At the ends of an overhead track, rubber buffers catch a carriage that has overrun its shock absorber. Four brackets per track hold them, 80 a year. Lengths run inward from the beam's end, depths down from the seat.
- Seat: the flat underside of a steel bar, 70 wide, with M12 threads on its middle line at 25 and 75.
- The rail on the same bar ends at 200.
- Buffer: 50 diameter, 35 long, M10 stud 14 long. Its free end must stand at 200, facing the carriage.
- The carriage's edge to be hit spans depths 48 to 78.
- Load: 150 J a buffer, taken over about 20 mm, so up to 15 kN toward the beam's end.
- Dry, dusty hall.

The buffer's free end at 200 puts its seat at 165, so the bracket is an L: a foot 165 long under the bar and an upright 118 deep at its inner end. The buffer's middle sits 75 down, within the carriage's edge.

I flame-cut the L from 50.8 plate of S235, which takes the whole 50 mm buffer and needs no weld at the corner. Only the seat is milled, since the rest touches nothing precise.

The push tries to peel the inner end off its seat. At the first screw hole the foot has 37 × 30 left. There 15 kN × 60 mm bends it with 161 MPa, and the push itself adds 13, against a yield of 215 at this thickness. That is why the foot is 30 thick. The upright widens from 22 at its tip to 58 at the foot, with a 12 mm fillet in the corner. The M10 thread is 18 deep for the 14 mm stud.

The part in CadQuery (millimetres):

```python
"""Stop bracket. The seat is z = 0, with z up; x = 0 is the inner end, 165 from the beam's end, and x runs out to that end."""

import math
import cadquery as cq

PITCH = {3: 0.5, 4: 0.7, 5: 0.8, 6: 1, 8: 1.25, 10: 1.5, 12: 1.75, 16: 2}
CLEARANCE = {3: 3.4, 4: 4.5, 5: 5.5, 6: 6.6, 8: 9, 10: 11, 12: 13.5, 16: 17.5}
POINT = 118

BEAM_L = 6000
CLAMP_T = 50.8
STOP_Y = 2835
STOP_H = 118
STOP_FOOT = 30
STOP_BOLTS = [(90, 0), (140, 0)]


def tapped_hole(d, depth):
    """A body of revolution about x, from its mouth at x = 0."""
    # Diameter and depth of the drilled hole.
    pilot, deep = round(d - PITCH[d] + 0.01, 1), depth + 2 * PITCH[d]
    tip = pilot / 2 / math.tan(math.radians(POINT / 2))
    return (
        cq.Workplane("XY")
        .polyline([(0, 0), (0, d / 2), (depth, d / 2), (depth, pilot / 2), (deep, pilot / 2), (deep + tip, 0)])
        .close()
        .revolve(360, (0, 0, 0), (1, 0, 0))
    )


length = BEAM_L / 2 - STOP_Y

part = (
    cq.Workplane("XZ")
    .polyline([(0, 0), (0, -STOP_H), (22, -STOP_H), (58, -STOP_FOOT), (length, -STOP_FOOT), (length, 0)])
    .close()
    .extrude(CLAMP_T / 2, both=True)
    .edges("|Y")
    .edges(cq.selectors.NearestToPointSelector((58, 0, -STOP_FOOT)))
    .fillet(12)
    .copyWorkplane(cq.Workplane("XY"))
    .pushPoints(STOP_BOLTS)
    .hole(CLEARANCE[12])
    .cut(tapped_hole(10, 18).translate((0, 0, -75)))
)

result = part
```
